This is the back of a wind-up toy turtle, with its feet and tail; it covers the motor and carries a rocking rider, and 100,000 are needed a year for dry indoor use. Measured from the floor and the middle of this back's rim, the tail left out (x forward, y left, z up), it stands on a 0.3 mm base sheet whose top is at z = 4.3, within 160 × 125 mm in plan, and clears a motor whose frame is 15 mm wide and reaches z = 37.5 and wheels that reach z = 28 at y = ±22, and the end of the head's link, which rises to z = 38 at x = 47.5, y = -1 as the head nods. A neck 19.2 mm wide nods 6 degrees each way through its front, below z = 32; a 3 mm square key stem turns at x = 4, z = 19.5 in the left flank; the rider's 0.3 mm thick toes and heels enter the crown, at z = 51, at x = 18.2 and 11.3, y = ±5.65; and a child may press on it with 30 N.

The shell must be light, closed and stiff enough for a child's hand, so it is one drawing in 0.3 mm DC01 steel. The smooth contours never widen from rim to crown, so the shell comes off its punch; the depth of 47 mm takes two draws.

Seams 0.8 to 0.9 mm deep mark the plates and stiffen the thin dome. They fade out under the rider's toes, which need a smooth seat. Feet and tail are swellings of the same wall, so they need no joints.

The front wall stands almost upright to z = 31.5, where a cam cuts the neck's arch, 23 mm wide: 1.9 mm of room on each side. The 7.5 mm key hole is punched 30 degrees above the level, nearly square to the flank, and leaves the turning stem about 1 mm. Four slots, 0.7 mm wide, let the rider's feet rock. Six rim tabs, 4 mm wide, pass through the base and fold inward under it, so no screws are needed.

The model, in CadQuery:

```python
"""Shell."""

import math
import cadquery as cq

TIN = 0.3
BASE_Z = 4  # underside of the base
DECK = BASE_Z + TIN  # top of the base's floor
SHELL_ROWS = [
    (60.5, 67.5, 55, DECK, DECK, DECK, 27, 9),
    (60.3, 67.3, 54.6, 10, 8.5, 31.5, 27, 9),
    (59.5, 65, 53, 15, 12, 36, 28, 12),
    (54, 55.5, 46.5, 24.5, 23, 38.5, 35, 13),
    (46, 46, 38.5, 34.5, 31, 41.5, 45, 14),
    (37, 36, 30, 43.5, 43.5, 46.5, 45, 12),
    (24, 23, 17.5, 49.5, 50, 50, 45, 12),
    (2, 2, 2, 51, 51, 51, 45, 0),
]
CROWN_X = -3.5  # the contours are measured from here
SHELL_FULLNESS = (2.0, 2.3)  # of the plan, rear and front: 2 is an ellipse
RING_SEAMS = (2, 3, 4)  # the contours that border the two rings of small plates
OUTER_SEAMS = (0, 15, 26, 35, 43, 52, 62, 72, 84, 97, 110, 122, 135, 146, 158, 169)  # degrees from the front
INNER_SEAMS = (0, 20, 37, 52, 70, 87, 105, 121, 138, 154, 168, 180)
BACK_SEAMS = (-26.5, CROWN_X, 20)  # x of the seams between the eight large plates
SMALL_SEAM, LARGE_SEAM = (0.8, 1.6), (0.9, 2)  # depth, half width
FEET = [(49.5, 12, 8.5), (126, 12, 4.8)]  # degrees from the front, half span, reach
FOOT_HEIGHT, TOE_SEAMS = 6.3, (-0.45, 0, 0.45)  # the seams in half spans
TAIL_LENGTH, TAIL_HALF_WIDTH, TAIL_HEIGHT = 18, 6, 11.5
ARCH_WIDTH, ARCH_TOP = 23, 32.5
KEY_HOLE, KEY_HOLE_Y, KEY_HOLE_TILT = 7.5, 48.2, 30  # a cam punches it from that far above the level, so it is round on the sloping flank
RIM_TABS, RIM_TAB_WIDTH, RIM_TAB_FOLD = (21, 90, 150, 210, 270, 339), 4, 2.5
LEG_SPLAY = 5.5
FOOT_PIVOT = (18.4, 51.3)
FOOT_SLOTS, FOOT_SLOT_WIDTH = [(18.2, 3.4), (11.3, 6)], 0.7  # middle and length, at toe and heel
ARBOR = (4, 19.5)  # x, z of the key
NECK = (58, 15)


def through(rows, steps):
    """Rows on a smooth curve through the given ones, so many steps from each to the next. The first two columns are its plane."""
    spans = [math.dist(a[:2], b[:2]) for a, b in zip(rows, rows[1:])]
    rates = [[(v - u) / h for u, v in zip(a, b)] for a, b, h in zip(rows, rows[1:], spans)]
    slopes = [rates[0], *([(p * g + q * h) / (g + h) for p, q in zip(a, b)] for a, b, h, g in zip(rates, rates[1:], spans, spans[1:])), rates[-1]]
    out = []
    for k, (h, count) in enumerate(zip(spans, steps)):
        for t in (i / count for i in range(count)):
            out.append([(1 + 2 * t) * (1 - t) ** 2 * a + t * (1 - t) ** 2 * h * p + t * t * (3 - 2 * t) * b + t * t * (t - 1) * h * q
                        for a, b, p, q in zip(rows[k], rows[k + 1], slopes[k], slopes[k + 1])])
    return out + [list(rows[-1])]


def running(steps):
    """The running total of the steps, from 0."""
    totals = [0]
    for step in steps:
        totals.append(totals[-1] + step)
    return totals


def bell(distance, width, power=2):
    return math.exp(-abs(distance / width) ** power)


def ease(t):
    t = min(max(t, 0), 1)
    return t * t * (3 - 2 * t)


def sunk(rings, depth):
    """The rings of a loft, moved into it along its normal by depth(ring, point)."""
    out = []
    for j, ring in enumerate(rings):
        before, after, moved = rings[max(j - 1, 0)], rings[min(j + 1, len(rings) - 1)], []
        for i, p in enumerate(ring):
            a = [v - u for u, v in zip(ring[i - 1], ring[(i + 1) % len(ring)])]
            b = [v - u for u, v in zip(before[i], after[i])]
            normal = (a[1] * b[2] - a[2] * b[1], a[2] * b[0] - a[0] * b[2], a[0] * b[1] - a[1] * b[0])
            step = depth(j, i) / math.hypot(*normal)
            moved.append(tuple(c - step * n for c, n in zip(p, normal)))
        out.append(moved)
    return out


def level(ring, z):
    return [(p[0], p[1], z) for p in ring]


def loop(points, parts):
    """A closed smooth section through the points, in so many edges."""
    points = [cq.Vector(*p) for p in points]
    count = len(points) // parts
    edges = []
    for k in range(parts):
        run = [points[(k * count + i) % len(points)] for i in range(count + 1)]
        ways = [(points[(i + 1) % len(points)] - points[i - 1]) * 0.5 for i in (k * count, (k + 1) * count % len(points))]
        edges.append(cq.Edge.makeSpline(run, tangents=ways, parameters=list(range(count + 1)), scale=False))
    return cq.Wire.assembleEdges(edges)


def hollowed(outer, inner, end):
    """The sheet between two bodies that are open on one level: their lowest (end 0) or their highest (end -1)."""
    faces = [sorted(body.Faces(), key=lambda f: f.Center().z) for body in (outer, inner)]
    mouths = [group.pop(end).outerWire() for group in faces]
    mouth = cq.Face.makeFromWires(mouths[0], mouths[1:])
    return cq.Solid.makeSolid(cq.Shell.makeShell([*faces[0], *faces[1], mouth])).fix()


def shell_meridian(angle):
    """(radius, z) of the smooth shell from the rim to the crown, at an angle from the front."""
    c, s = math.cos(math.radians(angle)), math.sin(math.radians(angle))
    knots = []
    for rear, front, half, z_rear, z_side, z_front, spread, _ in SHELL_ROWS:
        n = SHELL_FULLNESS[c > 0]
        radius = (abs(c / (front if c > 0 else rear)) ** n + abs(s / half) ** n) ** (-1 / n)
        knots.append((radius, z_side + (z_front - z_side) * bell(angle, spread) + (z_rear - z_side) * min(c, 0) ** 2))
    line = through(knots, [row[-1] for row in SHELL_ROWS])
    return [(min(r for r, _ in line[:k + 1]), z) for k, (_, z) in enumerate(line)]


def shell_rings():
    """Contours of the shell's outside, a point to each degree, with plates, feet and tail embossed."""
    starts = running(row[-1] for row in SHELL_ROWS)
    low, mid, high = (starts[k] for k in RING_SEAMS)
    columns, seams = [], []
    for degree in range(360):
        angle = min(degree, 360 - degree)
        line = shell_meridian(angle)
        run = running(math.dist(a, b) for a, b in zip(line, line[1:]))
        column, depths = [], []
        for j, (r, z) in enumerate(line):
            x, y = r * math.cos(math.radians(degree)), r * math.sin(math.radians(degree))
            near = lambda angles: min(r * math.radians(abs(angle - a)) for a in angles)
            outer, inner, back = (ease((run[j] - run[k]) / 2 + 0.5) for k in (low, mid, high))
            small = max(bell(run[j] - run[mid], SMALL_SEAM[1]), (outer - inner) * bell(near(OUTER_SEAMS), SMALL_SEAM[1]), (inner - back) * bell(near(INNER_SEAMS), SMALL_SEAM[1]))
            large = [bell(run[j] - run[high], LARGE_SEAM[1]), back * bell(y, LARGE_SEAM[1]), bell(r, 2 * LARGE_SEAM[1], 4), *(back * bell(CROWN_X + x - at, LARGE_SEAM[1]) for at in BACK_SEAMS)]
            depths.append(LARGE_SEAM[0] * (1 - math.prod(1 - g for g in (*large, small * SMALL_SEAM[0] / LARGE_SEAM[0]))))
            swell = 0
            for at, span, reach in FEET:
                a, h = (angle - at) / span, (z - DECK) / FOOT_HEIGHT
                pad = bell(h, 1, 6)
                swell += reach * (1 - 0.3 * a * a) * bell(a, 1, 8) * pad * bell(h, 1.6)
                depths[-1] += SMALL_SEAM[0] * sum(bell(a - t, 0.13) for t in TOE_SEAMS) * ease(2.5 * h - 0.3) * ease(3 * pad)
            tail = TAIL_LENGTH * bell(math.hypot(y / TAIL_HALF_WIDTH, (z - DECK) / TAIL_HEIGHT), 1, 4) * (x < 0)
            landing = bell(CROWN_X + x - FOOT_PIVOT[0], 4, 4) * bell(abs(y) - LEG_SPLAY - 1, 3.2, 4)  # no seam under the rider's toes
            depths[-1] *= bell(tail, 1) * (1 - landing)
            column.append((CROWN_X + x * (1 + swell / r) - tail, y * (1 + swell / r), z))
        columns.append(column)
        seams.append(depths)
    return sunk(list(zip(*columns)), lambda j, i: seams[i][j])


CONTOURS = shell_rings()


def shell_body(wall=0):
    """The shell as a solid, or with wall the room under it."""
    rings = sunk(CONTOURS, lambda j, i: wall)
    rings = [level(rings[0], DECK), *rings[1:-1], level(rings[-1], rings[-1][0][2])]
    return cq.Solid.makeLoft([loop(ring, 18) for ring in rings])


def polar(radius, angle, centre=(0, 0)):
    return (centre[0] + radius * math.cos(math.radians(angle)), centre[1] + radius * math.sin(math.radians(angle)))


def rim_line(out):
    """The shell's rim in plan, so far outside it."""
    rim = CONTOURS[0]
    ways = [cq.Vector(b[1] - a[1], a[0] - b[0], 0).normalized() for a, b in zip(rim[-1:] + rim[:-1], rim[1:] + rim[:1])]
    return [(p[0] + out * way.x, p[1] + out * way.y, 0) for p, way in zip(rim, ways)]


def rim_tab_places():
    """A place at each tab, in the middle of the wall, with x pointing outward."""
    line, outer = rim_line(-TIN / 2), rim_line(1)
    return [
        cq.Location(cq.Vector(*line[a]), cq.Vector(0, 0, 1), math.degrees(math.atan2(outer[a][1] - line[a][1], outer[a][0] - line[a][0])))
        for a in RIM_TABS
    ]


def rim_tabs():
    """The stretches of the rim that run on as tabs."""
    deck = cq.Location(cq.Vector(0, 0, DECK))
    return cq.Sketch().push([deck * place for place in rim_tab_places()]).rect(3, RIM_TAB_WIDTH)


def tab_length(fold):
    """The length of a body tab that passes one sheet and is folded so far behind it."""
    return 2 * TIN + fold - TIN / 2


def arch():
    """The opening for the neck."""
    return cq.Workplane("YZ").workplane(offset=NECK[0] + 2).slot2D(2 * ARCH_TOP, ARCH_WIDTH, 90).extrude(10)


def key_hole_place():
    return cq.Plane(origin=(ARBOR[0], KEY_HOLE_Y, ARBOR[1]), xDir=(1, 0, 0), normal=(0, *polar(1, KEY_HOLE_TILT)))


def foot_slots():
    """x, y and length of each slot for the rider."""
    return [(x, way * (LEG_SPLAY + TIN / 2), length) for x, length in FOOT_SLOTS for way in (1, -1)]


folded = True

shell = cq.Workplane(obj=hollowed(shell_body(), shell_body(TIN), 0))

rim = shell.faces("<Z").val()
drop = cq.Vector(0, 0, -(2 * TIN if folded else tab_length(RIM_TAB_FOLD)))
stretches = rim.intersect(*rim_tabs()).clean().Faces()
shell = shell.union(cq.Workplane("XY").newObject([cq.Solid.extrudeLinear(face, drop) for face in stretches]))
if folded:
    inward = cq.Location(cq.Vector(-RIM_TAB_FOLD / 2, 0, 0))
    folds = cq.Sketch().push([place * inward for place in rim_tab_places()]).rect(RIM_TAB_FOLD, RIM_TAB_WIDTH - 0.1)
    shell = shell.union(cq.Workplane("XY", origin=(0, 0, BASE_Z - TIN)).placeSketch(folds).extrude(TIN))

shell = shell.cut(arch())
shell = shell.cut(cq.Workplane(key_hole_place()).circle(KEY_HOLE / 2).extrude(KEY_HOLE / 2, both=True))
for x, y, length in foot_slots():
    shell = shell.cut(cq.Workplane("XY", origin=(x, y, FOOT_PIVOT[1])).rect(length, FOOT_SLOT_WIDTH).extrude(-5))

result = shell
```
